Someone in garden gloves pulls this to start a mower engine, with up to 200 N. It hangs on a 4 mm nylon rope, which ends in a knot. When the rope rewinds, a spring draws the handle back against a steel eyelet with a 7 mm bore, where it must come to rest centred and not rattle about.

Count from the eyelet's outer face along the rope. Leave at least 25 mm under the grip for the fingers. The whole thing should stay within 55 mm of the eyelet and 80 mm across.

It lives outdoors, in sun and rain, and gets dropped back hard now and then. Since every engine has one, plan for 200,000 a year at the lowest sensible cost.

Polypropylene is cheap, tough and indifferent to rain, and one injection moulding makes the whole handle. Sun turns the plain plastic brittle, so it must be a black grade stabilised against ultraviolet light. It is a T, 66 mm wide and 46 mm long, with the grip's underside 28 mm from the eyelet.

A solid T would cool slowly and sink, so it is a shell with 2.2 mm walls, open on the side away from the engine. The core draws out there, and the rope is threaded and knotted through the same opening. The fingers bear on the closed, rounded side.

The knot sits in the hollow stem on a 3.5 mm floor with a 4.2 mm hole. The 200 N pull shears this floor round its edge, about 140 mm², with 1.4 MPa. With 100 N on each half of the grip, about 12 mm from the stem, bending stays near 4 MPa.

The knot sets the stem's size. Two crossing strands of the rope already take 8 mm and a plain overhand knot about 10 mm. In a slimmer stem, with a hollow of 7.0 x 9.6 mm at the floor, it would jam higher up and wedge the walls apart. So the hollow measures 11 x 11 mm at the floor. With 2.2 mm walls the stem is 16.4 mm square where it meets the grip, and the grip is 19 mm thick, so that the core still draws out.

A round nose, 6.6 mm across and 2.5 mm long, enters the eyelet and centres the handle at rest.

The model, in CadQuery:

```python
"""Handle."""

from math import radians, tan
import cadquery as cq

ROPE_D = 4


def pad(length, width, r, z0, z1, draft):
    """A rounded rectangle drawn from z0 to z1, narrowing by the draft."""
    d = abs(z1 - z0) * tan(radians(draft))
    start = cq.Sketch().rect(length, width).vertices().fillet(r)
    end = cq.Sketch().rect(length - 2 * d, width - 2 * d).vertices().fillet(r - d)
    return (
        cq.Workplane("XY")
        .placeSketch(
            start.moved(cq.Location(cq.Vector(0, 0, z0))),
            end.moved(cq.Location(cq.Vector(0, 0, z1))),
        )
        .loft()
    )


HANDLE_LENGTH, HANDLE_ARCH = 46, 100


def handle_form(inset):
    grip = pad(66 - 2 * inset, 19 - 2 * inset, 4.5 - inset, HANDLE_LENGTH, 28 + inset, 4)
    grip = grip.faces("<Z").edges().fillet(3 - inset)
    # the stem's hollow is 11 mm square at its floor, for the rope's knot
    stem = pad(16.4 - 2 * inset, 16.4 - 2 * inset, 5 - inset, 32, inset * 1.6, 1)
    return grip.union(stem)


arch = (
    cq.Workplane("XZ", origin=(0, 0, HANDLE_LENGTH - HANDLE_ARCH))
    .circle(HANDLE_ARCH)
    .extrude(10, both=True)
)
collar = cq.Workplane("XY").circle(6.6 / 2).extrude(-2.5)
rope_hole = cq.Workplane("XY", origin=(0, 0, -2.5)).circle((ROPE_D + 0.2) / 2).extrude(7.5)

result = (
    handle_form(0)
    .intersect(arch)
    .union(collar)
    .cut(handle_form(2.2))
    .cut(rope_hole)
)
```
